Design the piece that anchors one end of an AT5 belt under a moving carriage. Datum: the plane of the belt's tooth roots, midway between two M4 screws, 23 mm apart, that come from above.

- The belt is 16 mm wide, teeth down, 5.007 mm pitch under tension. It leaves forward with 760 N; a tooth bears about 56 N.
- The carriage's flat underside lies on the datum plane. It ends 8.5 mm forward and has a guide channel 34.2 mm wide.
- Its jaw squeezes the belt from above with about 2 kN, from 8.5 mm behind the screws to 7 mm ahead. Behind the jaw, a groove's roof, 1.5 mm above the datum plane, keeps the belt in the clamp's teeth. Each screw pulls with 3.4 kN.
- A ball block lies 2.7 mm below the datum plane, from 12.4 mm behind the screws. From 21.5 mm behind them, the way above it is 19.7 mm wide.
- The carriage's middle is 41.5 mm behind; a second clamp takes the space beyond. Both must be free to move 2 mm toward each other.
- Dry, indoors. 1,200 a year.

Squeezed belt holds by friction, but friction relaxes, so as many teeth as fit should share the 760 N. Nine fit in a plate 46 mm long, and bear 9 x 56 = 504 N. Friction must hold the other 256 N: at a coefficient of 0.3 on both faces of the belt, 2 kN of squeeze holds 1.2 kN, and still 0.6 kN once half of it has relaxed. The plate ends 4.2 mm short of the middle, so both clamps can move in.

The front 17 mm is 33.7 mm wide and 4 mm thick. It lies under the jaw and holds the M4 threads. The rest must pass over the ball block, so it narrows to a tongue 19.4 mm wide and 2.5 mm thick, with 0.2 mm of clearance. Under a tooth gap 19.4 x 2.5 - 17.4 x 1.2 = 27.6 mm² remains; even the whole 760 N, which pushes the tongue forward against the thick part, gives 28 MPa of plain compression there, before bending.

The gaps follow the tensioned pitch of 5.007 mm and are closed at their ends, which keeps material along the tongue's edges. 7075-T6 gives strong threads in 4 mm. The plate is milled from flat bar, with the teeth cut while the tongue is still solid.

CAD program (CadQuery, mm):

```python
"""Belt clamp. The origin lies on the plate's top face between the screws; the belt leaves toward +y."""

import math
import cadquery as cq

STROKE = 300  # from buffer to buffer
LEAD = 0.3  # chamfer where the belt leaves
M4 = 4
RAIL_HEIGHT = 16.2
RAIL_TOP_Z = 41.5
RAIL_SEAT_Z = RAIL_TOP_Z - RAIL_HEIGHT
BLOCK_HEIGHT = 24  # from the rail's seat
BLOCK_TOP_Z = RAIL_SEAT_Z + BLOCK_HEIGHT
CARRIAGE_LENGTH = 100
CLAMP_SCREWS_X = 23
CLAMP_SCREW_Y = 41.5
BUFFER_HEIGHT = 5
PROFILE_LENGTH = STROKE + CARRIAGE_LENGTH + 2 * BUFFER_HEIGHT
HEAD = 63
AXIS_Y = (PROFILE_LENGTH + HEAD) / 2
BELT_PITCH = 5
TOOTH_HEIGHT = 1.2
FLANK = 25
BELT_TEETH = 212
PRETENSION, BELT_STIFFNESS = 400, 280000  # N, and N for unit strain
PULLEY_TEETH = 25
GAP_FLOOR = 2.6
FEED = PULLEY_TEETH * BELT_PITCH  # mm a turn
CLAMP_WIDTH, CLAMP_THICK, CLAMP_Z = 33.7, 4, 52
CLAMP_SEAT = CLAMP_Z - BLOCK_TOP_Z  # the carriage's face for the plates, above the ball block
CLAMP_END = CARRIAGE_LENGTH / 2 - CLAMP_SCREW_Y  # from the screws to each end of the thick part
CLAMP_TEETH = 9
CLAMP_GAP_LENGTH, CLAMP_GAP_R = 17.4, 1  # tooth gaps, closed at their ends
TONGUE_WIDTH, TONGUE_END = 19.4, 3  # it ends so far past the middle of its last gap
TONGUE_PLAY = 0.2  # over the ball block, for the belt's thickest size
TONGUE_THICK = CLAMP_SEAT - TONGUE_PLAY
TONGUE_CORNER, TONGUE_FILLET = 3.5, 0.5  # at its root, beside and under it
LOOP = 4 * AXIS_Y + FEED
TIGHT_PITCH = BELT_PITCH * (1 + PRETENSION / BELT_STIFFNESS)
FIRST_TOOTH = (LOOP - (BELT_TEETH - 1) * TIGHT_PITCH) / 2
CLAMP_GAPS = [FIRST_TOOTH + k * TIGHT_PITCH - CLAMP_SCREW_Y for k in range(CLAMP_TEETH)]  # from the clamp's screws
TONGUE_TIP = CLAMP_GAPS[0] - TONGUE_END


def clamp_gap():
    """One AT5 tooth gap of a clamp, with its mouth on z = 0."""
    sections = []
    for depth, width in ((0, GAP_FLOOR + 2 * TOOTH_HEIGHT * math.tan(math.radians(FLANK))), (TOOTH_HEIGHT, GAP_FLOOR)):
        face = cq.Face.makePlane(width, CLAMP_GAP_LENGTH, cq.Vector(0, 0, -depth))
        sections.append(face.fillet2D(CLAMP_GAP_R, face.Vertices()).outerWire())
    return cq.Workplane(obj=cq.Solid.makeLoft(sections, True))


tongue = (
    cq.Workplane("XY")
    .center(0, TONGUE_TIP / 2)
    .rect(TONGUE_WIDTH, -TONGUE_TIP)
    .extrude(-CLAMP_THICK)
)
clamp = (
    cq.Workplane("XY")
    .rect(CLAMP_WIDTH, 2 * CLAMP_END)
    .extrude(-CLAMP_THICK)
    .union(tongue)
    .edges("|Z")
    .edges(
        cq.selectors.BoxSelector(
            (-TONGUE_WIDTH / 2 - 1, -CLAMP_END - 1, -CLAMP_THICK),
            (TONGUE_WIDTH / 2 + 1, -CLAMP_END + 1, 0),
        )
    )
    .fillet(TONGUE_CORNER)
    .edges(">Y and >Z")
    .chamfer(LEAD)  # where the belt leaves
)

relief = (  # room for the ball block
    cq.Workplane("YZ", origin=(0, -CLAMP_END, -TONGUE_THICK))
    .rect(TONGUE_TIP, -CLAMP_THICK, centered=False)
    .extrude(CLAMP_WIDTH, both=True)
    .edges("|X")
    .fillet(TONGUE_FILLET)
)
clamp = clamp.cut(relief)

gap = clamp_gap()
for y in CLAMP_GAPS:
    clamp = clamp.cut(gap.translate((0, y, 0)))

result = (
    clamp.copyWorkplane(cq.Workplane("XY"))
    .rarray(CLAMP_SCREWS_X, 1, 2, 1)
    .hole(M4)
)
```
